Top of a servo case: it closes the gear chamber, holds the upper shaft ends and carries the mounting tabs. Heights are from the servo's bottom; x runs from the output shaft toward the motor.
- Middle case: 40.7 × 20 mm at its foot, 40.3 × 19.6 mm at this cover's seam, centred at x 10.25, seam at 26.5 with a 0.7 mm lip.
- Output bearing 6 × 10 × 2.5 mm, underside at 35.4, up to 187 N, when the motor stalls against a stop.
- Bush 1.5 × 4 × 2 mm at x 11.25, underside 35.1, 123 N at stall.
- Gear pin, 1.5 mm, at x 20.70. Both gear pins end at 37.
- Wheel round x 11.25: radius 7.7, top at 35.0.
- Output gear round the shaft: radius 8.4, from 27.2 to 31.8.
- Stop pin, 2 mm, on the output gear, 5.7 mm from the shaft, top at 34.8. Stop it 94° either side of −x, against 189 N.
- Four 2 mm tapping screws on 35.7 × 15 mm, tips at 33.7.
- Tabs: underside 27.2, M3 screws on 48.6 × 10 mm, each in a flanged bush 4.2 mm across and 2.5 mm long.
- Horn hub from 41.5 up. The horn's M3 screws, 7 mm from the shaft, reach down to 40.1.

0 to 55 °C, greased inside; 100,000 a year.

Bearing seat, pin seats, stops and tabs all belong to one shell, so it is injection moulded. Glass-filled PBT-GF30 keeps the seats stiff. Walls are 1.1 mm, and 1.7 mm under the label's platform, with 0.6° draft.

The roof is at 35 mm, with a hump to 36.7 over the tall wheel, which keeps 0.6 mm of air. The bearing presses into a 9.96 mm seat under a stepped boss that ends at 39.3, clear of the hub.

The bush stands 0.3 mm out of its seat and loses 0.15 mm to a chamfer at each end, so 1.4 mm of it spreads the load: 123 / (4 × 1.4) = 22 MPa, which PBT-GF30 bears. The other pin stands in a slot, 0.14 mm free along the case, because two mouldings shrink differently. Its boss is only 3 mm across, to stay 0.26 mm outside the wheel.

Two posts with cradles and buttresses meet the stop pin over 2.3 mm of its height and 1.35 mm of its width, so 189 N gives 61 MPa.

The tabs are 2.5 mm thick and 54 mm over all, each with a rib and two open 4.3 mm holes. The screws cut their own threads in 1.7 mm holes.

CAD program (CadQuery, mm):

```python
"""Gear cover."""

import math
import cadquery as cq

TRAVEL = 90  # each way from mid-travel
CASE_L = 40.7
CASE_W = 20
CASE_X = 10.25  # shaft to the middle of the case
CASE_R = 1
WALL = 1.1
DRAFT = 0.6
INSIDE_R = 0.28  # where a wall meets its floor
LOW_SEAM = 6.5
HIGH_SEAM = 26.5
SEAM_GAP = 0.1
LIP_H = 0.7
LIP_IN = 0.55  # outer face to the lip that locates each cover
LIP_PLAY = 0.05
HIGH_SEAT = HIGH_SEAM + LIP_H
HIGH_INSET = (HIGH_SEAM - LOW_SEAM) * math.tan(math.radians(DRAFT))
SHOULDER = 35
HUMP_W = 18.4
HUMP_L = 16.5
HUMP_TOP = 36.7
PLATE = (7.5, 23, 16)  # the label's platform: from, to, width
PLATE_TOP = 37.3
PIN_CAP_TOP = 38.3  # two round caps over the gear pins
BOSS_D = 13
BOSS_TOP = 38.6
COLLAR_D = 10.6
COLLAR_TOP = 39.3
TAB_SPAN = 54
TAB_W = 18.6
TAB_T = 2.5
TAB_HOLES = (48.6, 10)  # standard-size servo mounting pattern
TAB_HOLE_D = 4.3
TAB_SLOT = 2.6
TAB_RIB = (1.2, 1.6)  # width, height
CASE_SCREWS = (35.7, 15)
CASE_SCREW_L = 32
CASE_SCREW_SEAT = 1.7
CASE_BOSS_R = 2
PILOT_D, TIP_ROOM = 1.7, 0.5  # holes for the tapping screws, and the room above their tips
LEAD_IN = 0.3
BOARD_T = 1
BOARD_Z = 3
BOARD_TOP = BOARD_Z + BOARD_T  # against the ends of four ribs of the middle case
MOTOR_L = 17
MOTOR_GAP = 0.7  # air between the motor and the board
MOTOR_Z = BOARD_TOP + MOTOR_GAP
DECK_T = 1.4
DECK_UNDER = MOTOR_Z + MOTOR_L
DECK_TOP = DECK_UNDER + DECK_T
STAGES = ((0.3, 10, 50, 0.4, -0.4, 0.06), (0.3, 11, 52, 0.35, -0.35, 0.06), (0.4, 10, 37, 0.4, -0.27, 0.04), (0.5, 13, 32, 0.25, -0.25, 0.04))
CENTRES = [m * (small + large) / 2 for m, small, large, *_ in STAGES]
MIDDLE_X = CENTRES[3]
TOWER_X = MIDDLE_X + CENTRES[1]  # the second gear's pin, which stands on a tower of the middle case
PIN_D = 1.5
PIN_PLAY, PIN_SLOT = 0.02, 0.14  # of the tower's pin in the gear cover, across and along the case, where two mouldings' shrinkage differs
PIN_TOP, PIN_ROOM = 37, 0.3
TOWER_BOSS_D = 3  # over the second gear, in the gear cover; it stays outside the third wheel's tips
BUSH_D = 4
BUSH_L = 2
BUSH_SEAT_D = 3.96
BORE_CHAMFER = 0.15
END_PLAY = 0.25  # of the second gear and of the output gear
THRUST_GAP = 0.1  # at each end of the first and the third gear
WHEEL_GAP = 0.7  # between wheels that overlap; end play and rock take up to 0.5
FIRST_T = 1.2
SECOND_T = 1.2
THIRD_T = 2.5
THIRD_L = 7.6
FIRST_Z = DECK_TOP + 0.5
SECOND_Z = FIRST_Z + FIRST_T + WHEEL_GAP
THIRD_Z = SECOND_Z + SECOND_T + WHEEL_GAP
GEARS_TOP = THIRD_Z + THIRD_L
OUTPUT_TOP = GEARS_TOP - THIRD_T - WHEEL_GAP
BUSH_Z = GEARS_TOP + THRUST_GAP
SHAFT_D = 6
BEARING_D = 10
BEARING_W = 2.5
SEAT_D = BEARING_D - 0.04  # the output bearing's outer ring is pressed in before the cover goes on
BEARING_RELIEF_D, BEARING_RELIEF = 8.4, 0.3
UPPER_BEARING_Z = 35.4
STOP_D = 2
STOP_R = 5.7
STOP_ANGLE = TRAVEL + 4  # where the stop pin beds into a post
STOP_POST, STOP_POST_T, STOP_BUTTRESS = (0.8, 5.25), 1.6, (4.1, 1.3)  # its corner, its thickness, and the rib behind it


def up(z, x=0):
    return cq.Workplane("XY", origin=(x, 0, z))


def turned(points):
    """A round piece: the half section (r, z), revolved about z."""
    return cq.Workplane("XZ").polyline(points).close().revolve(360, (0, 0, 0), (0, 1, 0))


def case_outline(inset):
    return (
        cq.Sketch()
        .rect(CASE_L - 2 * inset, CASE_W - 2 * inset)
        .vertices()
        .fillet(max(CASE_R - inset, 0.4))
        .reset()
    )


def notched_outline(length, width, reach, corner=0.5):
    """A rectangle on the case's middle whose corners keep clear of the four case screws by reach."""
    return (
        cq.Sketch()
        .rect(length, width)
        .rarray(CASE_SCREWS[0] + 2 * reach, CASE_SCREWS[1] + 2 * reach, 2, 2)
        .rect(4 * reach, 4 * reach, mode="s")
        .reset()
        .vertices("not(<X or >X or <Y or >Y)")
        .fillet(reach)
        .reset()
        .vertices("<X or >X or <Y or >Y")
        .fillet(corner)
        .reset()
    )


def room_outline(inset, reach=CASE_BOSS_R):
    return notched_outline(CASE_L - 2 * (inset + WALL), CASE_W - 2 * (inset + WALL), reach)


ceiling, hump_ceiling = SHOULDER - WALL, HUMP_TOP - WALL
seat_top, tower_boss = UPPER_BEARING_Z + BEARING_W, GEARS_TOP - THRUST_GAP + END_PLAY
pin_bosses = ((MIDDLE_X, BUSH_D + 2 * WALL, BUSH_Z + LEAD_IN), (TOWER_X, TOWER_BOSS_D, tower_boss))

cover = (
    up(HIGH_SEAT, CASE_X)
    .placeSketch(case_outline(HIGH_INSET))
    .extrude(SHOULDER - HIGH_SEAT, taper=DRAFT)
    .faces(">Z")
    .edges()
    .fillet(0.4)
)
lip = (
    up(HIGH_SEAT, CASE_X)
    .placeSketch(case_outline(HIGH_INSET))
    .extrude(-(LIP_H - SEAM_GAP))
    .cut(up(HIGH_SEAT, CASE_X).placeSketch(case_outline(HIGH_INSET + LIP_IN - LIP_PLAY)).extrude(-LIP_H))
)
cover = cover.union(lip)

# Mounting tabs, each with two open holes and a rib
tabs = (
    up(HIGH_SEAT, CASE_X)
    .rect(TAB_SPAN, TAB_W)
    .extrude(TAB_T)
    .edges("|Z")
    .fillet(1)
    .cut(up(HIGH_SEAT, CASE_X).rarray(*TAB_HOLES, 2, 2).circle(TAB_HOLE_D / 2).extrude(TAB_T))
    .cut(up(HIGH_SEAT, CASE_X).rarray(TAB_SPAN, TAB_HOLES[1], 2, 2).rect(TAB_SPAN - TAB_HOLES[0], TAB_SLOT).extrude(TAB_T))
)
rib = (
    cq.Workplane("XZ", origin=(CASE_X, 0, HIGH_SEAT + TAB_T))
    .polyline([(-TAB_SPAN / 2 + 0.5, 0), (TAB_SPAN / 2 - 0.5, 0), (CASE_L / 2 - 0.5, TAB_RIB[1]), (0.5 - CASE_L / 2, TAB_RIB[1])])
    .close()
    .extrude(TAB_RIB[0] / 2, both=True)
)
cover = cover.union(tabs).union(rib)

# Hump over the upper gears, label platform, and the stepped boss round the shaft
hump = up(SHOULDER, HUMP_L / 2).slot2D(HUMP_L + HUMP_W, HUMP_W).extrude(HUMP_TOP - SHOULDER, taper=5)
platform = (
    up(SHOULDER, (PLATE[0] + PLATE[1]) / 2)
    .placeSketch(cq.Sketch().rect(PLATE[1] - PLATE[0], PLATE[2]).vertices().fillet(0.8).reset())
    .extrude(PLATE_TOP - SHOULDER, taper=5)
)
cover = cover.union(hump).union(platform)
for x, d in ((MIDDLE_X, BUSH_D), (TOWER_X, PIN_D)):
    cap = up(PLATE_TOP, x).circle(d / 2 + WALL).extrude(PIN_CAP_TOP - PLATE_TOP, taper=5)
    cover = cover.union(cap.faces(">Z").edges().fillet(INSIDE_R))
cover = cover.union(
    turned([(0, HUMP_TOP), (BOSS_D / 2, HUMP_TOP), (BOSS_D / 2 - 0.1, BOSS_TOP - 0.3), (BOSS_D / 2 - 0.4, BOSS_TOP),
            (COLLAR_D / 2, BOSS_TOP), (COLLAR_D / 2 - 0.3, COLLAR_TOP), (0, COLLAR_TOP)])
)

# Gear chamber
room = (
    up(HIGH_SEAT, CASE_X)
    .placeSketch(room_outline(HIGH_INSET))
    .extrude(ceiling - HIGH_SEAT, taper=DRAFT)
    .faces(">Z")
    .edges()
    .fillet(INSIDE_R)
)
hollow = (
    up(ceiling, HUMP_L / 2)
    .slot2D(HUMP_L + HUMP_W - 2 * WALL, HUMP_W - 2 * WALL)
    .extrude(hump_ceiling - ceiling, taper=5)
    .faces(">Z")
    .edges()
    .fillet(INSIDE_R)
)
r = SEAT_D / 2
bearing_seat = turned(
    [(0, hump_ceiling), (r + LEAD_IN, hump_ceiling), (r, hump_ceiling + LEAD_IN), (r, seat_top), (BEARING_RELIEF_D / 2, seat_top),
     (BEARING_RELIEF_D / 2, seat_top + BEARING_RELIEF), (SHAFT_D / 2 + 0.2, seat_top + BEARING_RELIEF),
     (SHAFT_D / 2 + 0.2, COLLAR_TOP), (0, COLLAR_TOP)]
)
cover = cover.cut(room).cut(hollow).cut(bearing_seat)

# the two posts that the stop pin meets, each with a cradle and a buttress
post_h = hump_ceiling - OUTPUT_TOP - WHEEL_GAP
stop_angle = math.radians(180 - STOP_ANGLE)
buttress = up(hump_ceiling).center(*STOP_POST).rect(*STOP_BUTTRESS, centered=False).extrude(-post_h, taper=DRAFT)
cradle = (
    up(hump_ceiling)
    .center(STOP_R * math.cos(stop_angle), STOP_R * math.sin(stop_angle))
    .circle(STOP_D / 2)
    .extrude(-post_h, taper=-DRAFT)
)
post = (
    up(hump_ceiling)
    .center(*STOP_POST)
    .rect(STOP_POST_T, HUMP_W / 2 - STOP_POST[1] - 0.3, centered=False)
    .extrude(-post_h, taper=DRAFT)
    .union(buttress)
    .cut(cradle)
)
cover = cover.union(post).union(post.mirror("XZ"))

# Seats of the middle pin's bush and of the tower's pin
for x, d, foot in pin_bosses:
    cover = cover.union(up(foot, x).circle(d / 2).extrude(hump_ceiling - foot))
mouth, bush_r = BUSH_Z + LEAD_IN, BUSH_SEAT_D / 2
bush_seat = turned(
    [(0, mouth), (bush_r + BORE_CHAMFER, mouth), (bush_r, mouth + BORE_CHAMFER), (bush_r, BUSH_Z + BUSH_L), (0, BUSH_Z + BUSH_L)]
).translate((MIDDLE_X, 0, 0))
cover = (
    cover.cut(bush_seat)
    .cut(up(PIN_TOP, MIDDLE_X).circle(PIN_D / 2 + 0.2).extrude(PIN_ROOM))
    .cut(up(tower_boss, TOWER_X).slot2D(PIN_D + PIN_SLOT, PIN_D + PIN_PLAY).extrude(PIN_TOP + PIN_ROOM - tower_boss))
    .edges(cq.selectors.BoxSelector((TOWER_X - 1, -1, tower_boss - 0.1), (TOWER_X + 1, 1, tower_boss + 0.1), boundingbox=True))
    .chamfer(BORE_CHAMFER)
)
cover = cover.cut(
    up(HIGH_SEAT, CASE_X)
    .rarray(*CASE_SCREWS, 2, 2)
    .circle(PILOT_D / 2)
    .extrude(CASE_SCREW_SEAT + CASE_SCREW_L + TIP_ROOM - HIGH_SEAT)
)

result = cover
```
